- Takes drive from a gearbox to the nearer of two belt pulleys under a painting machine's roof.
- The two shaft stubs are in line, with their ends 137.8 mm apart. Both units are already bolted down when this piece goes in.
- Each stub carries a coupling whose open half-shell grips a 25.4 mm cylinder from the side, over 25 mm.
- Torque: normally 17 N m at peak, or 34 if this side has to brake alone. It reverses constantly.
- Speed: 600 rpm.
- Paint mist settles on it, and the gripped ends must stay clean metal.
- One a machine, 30 a year.

With both stubs fixed, the piece has to drop in sideways. It is therefore a plain cylinder, 133.8 mm long, which leaves 2 mm free at each end for setting error.

The couplings ask for 25.4 mm outside. A tube with a 2 mm wall is enough: 34 N m over a polar moment of 20,270 mm⁴ gives 21 MPa at the surface. A solid bar would only add mass to start and stop.

Paint or plating under a clamp can creep and let it slip. I use drawn 304 tube and leave it bare, so it neither rusts nor needs a coat. The drawn surface serves as the clamping seat, and the only work is two square saw cuts. Keys and flats are not needed, since the half-shells hold by friction.

The model, in build123d:

```python
"""Link shaft."""

from build123d import *

SKIN = 1.52
LENGTH = 2700
TUBE = 95.25
SPAN_X = LENGTH - 2 * TUBE
Y_GEARBOX_X = 910
MODULE_WIDTH = 60
HANGER = 17.462
HANGER_SHIM = SKIN
MODULE_X = SPAN_X / 2 - HANGER - HANGER_SHIM - MODULE_WIDTH / 2
STUB_END = 79
CROSS_SHAFT, CROSS_SHAFT_WALL, SHAFT_GAP = 25.4, 2, 2  # outside diameter, wall, and the gap left at each end
SHAFT_SPANS = {"Cross shaft": (-MODULE_X, Y_GEARBOX_X), "Link shaft": (Y_GEARBOX_X, MODULE_X)}  # the middles of the units that each joins


def line_shaft(left, right):
    length = right - left - 2 * (STUB_END + SHAFT_GAP)
    Cylinder(CROSS_SHAFT / 2, length)
    Cylinder(CROSS_SHAFT / 2 - CROSS_SHAFT_WALL, length, mode=Mode.SUBTRACT)


with BuildPart() as p:
    line_shaft(*SHAFT_SPANS["Link shaft"])

result = p.part
```
